Where a connector pedestal stands on a motor's round barrel, water must stay out and the leads must not chafe. Positions are from the pedestal's centre, y to the rear.

- Barrel: 129 mm across, wall 5.5 mm at the lead opening, which is 21 × 8 mm with 3.5 mm corners, at y = 11.
- Pedestal: a recess 38 mm square, its roof 1.2 mm above the barrel when the metal rim touches down. The rim and the two screw pads inside it must touch: the rim is painted, but the pads and their seats stay bare and earth the pedestal.
- Inside the recess stand two 7.4 mm screw pads at (±10.5, 2), a 5 mm pin at (0, −12) and an earth lug at (0, 2). The lug's lead rises through a window in the pedestal's floor, 10 mm wide, which runs from y = −7 back to the lead opening and must stay clear.
- Four blind cored holes, 5 mm across at the mouth and 30 mm apart in a square, open into the recess, and the seal must close all round them.
- Two M4 screws supply all the force.
- IP65, up to 100 °C, some oil.

Rubber does not compress; it has to flow somewhere. A full sheet in this recess would hold the rim off the barrel. I therefore make a band round an open middle, 1.5 mm thick and squeezed by 20 % to 1.2 mm. It bulges into its own opening while two M4 screws can still bring the metal together.

The band is 3.1 mm wide at its narrowest. At each cored hole only 1.1 mm of it bears outside the hole, but the hole is blind, and another 2.5 mm bears inside it. The opening is 31 mm wide across the screw pads and steps in to 20 mm at the front, so that the band covers the cored holes in the corners. Pads, pin and earth lug stand free in the middle.

A collar about 1 mm thick hangs down through the barrel wall and lines the lead opening, leaving 19 × 6 mm for the wires. Its front edge is cut down over a width of 10 mm, to keep the pedestal's window clear. The cut follows the barrel's surface, since a flat one 0.4 mm below the crown would leave up to that much of the opening's outer edge bare. The foot follows the curved bore, since a flat one would stop up to 0.9 mm short of it at the opening's ends. The collar thus ends flush with the metal, and I ask the barrel's designer to break both edges of the opening by 0.3 mm before the gasket goes in, so that a lead bent over the rubber does not chafe on them. The curve and the collar rule out cutting it from sheet, so it is moulded in nitrile rubber, which stands oil. The model below draws only the gasket: the bare pads and the blind cored holes are the pedestal's, and the pads' bare seats and the broken edges are the barrel's.

CAD program (FreeCAD, mm):

```python
"""Saddle gasket. Seals the pedestal on the barrel, and bulges into its own opening as the rim comes down; its collar lines the lead opening."""

import FreeCAD as App
import Part
from FreeCAD import Vector

FLANGE = 130
AXIS_HEIGHT = FLANGE / 2
POWER_AT = 91
BARREL_D = 129
REAR_BORE = 118
LEAD_HOLE_W, LEAD_HOLE_L, LEAD_HOLE_R, LEAD_HOLE_AT = 21, 8, 3.5, 102
PEDESTAL_W = 41
PEDESTAL_R = 3
EARTH_WINDOW_W, EARTH_WINDOW_FROM = 10, 84
SADDLE_RECESS_W = 38
SADDLE_GASKET = 1.5
COLLAR_WALL = 1
SADDLE_OPENING_W, SADDLE_OPENING_L, SADDLE_OPENING_R = 31, 20, 2


def barrel(radius):
    """The barrel as the pedestal sees it: Z up, the origin on the shaft under the power connector."""
    return Part.makeCylinder(radius, 2 * PEDESTAL_W, Vector(0, -PEDESTAL_W, 0), Vector(0, 1, 0))


def round_corners(block, radius):
    """Fillets the upright edges of a prism."""
    return block.makeFillet(radius, [e for e in block.Edges if e.BoundBox.ZLength > 1])


def rounded_block(width, length, height, radius, y, z):
    """A block with rounded corners, centred on (0, y), standing on z."""
    return round_corners(Part.makeBox(width, length, height, Vector(-width / 2, y - length / 2, z)), radius)


def saddle_band(z, height):
    """It runs along the pedestal's rim and round its cored corners; pads, pin and earth lug stand in the opening."""
    w, l = SADDLE_OPENING_W / 2, SADDLE_OPENING_L / 2
    outline = [(-w, l), (-w, -l), (-l, -l), (-l, -w), (l, -w), (l, -l), (w, -l), (w, l), (-w, l)]
    profile = Part.Face(Part.makePolygon([Vector(x, y, z) for x, y in outline]))
    opening = round_corners(profile.extrude(Vector(0, 0, height)), SADDLE_OPENING_R)
    side = SADDLE_RECESS_W - 2 * 0.4
    return rounded_block(side, side, height, PEDESTAL_R - 1, 0, z).cut(opening)


gasket = saddle_band(AXIS_HEIGHT - 6, 8).cut(barrel(BARREL_D / 2))

# The collar's foot follows the bore
lead_y = LEAD_HOLE_AT - POWER_AT
foot_z = REAR_BORE / 2 - 2
collar = rounded_block(LEAD_HOLE_W - 0.1, LEAD_HOLE_L - 0.1, 10, LEAD_HOLE_R, lead_y, foot_z)
gasket = gasket.fuse(collar).removeSplitter()
gasket = gasket.cut(barrel(REAR_BORE / 2))
gasket = gasket.common(barrel(BARREL_D / 2 + SADDLE_GASKET))
gasket = gasket.cut(rounded_block(LEAD_HOLE_W - 2 * COLLAR_WALL, LEAD_HOLE_L - 2 * COLLAR_WALL, 10,
                                  LEAD_HOLE_R - COLLAR_WALL, lead_y, foot_z))

# Under the pedestal's window it is cut down to the barrel's surface, and no lower
window = Part.makeBox(EARTH_WINDOW_W, LEAD_HOLE_AT - EARTH_WINDOW_FROM, 3,
                      Vector(-EARTH_WINDOW_W / 2, EARTH_WINDOW_FROM - POWER_AT, BARREL_D / 2 - 0.4))
gasket = gasket.cut(window.cut(barrel(BARREL_D / 2)))

result = gasket.removeSplitter()
Part.show(result)
```
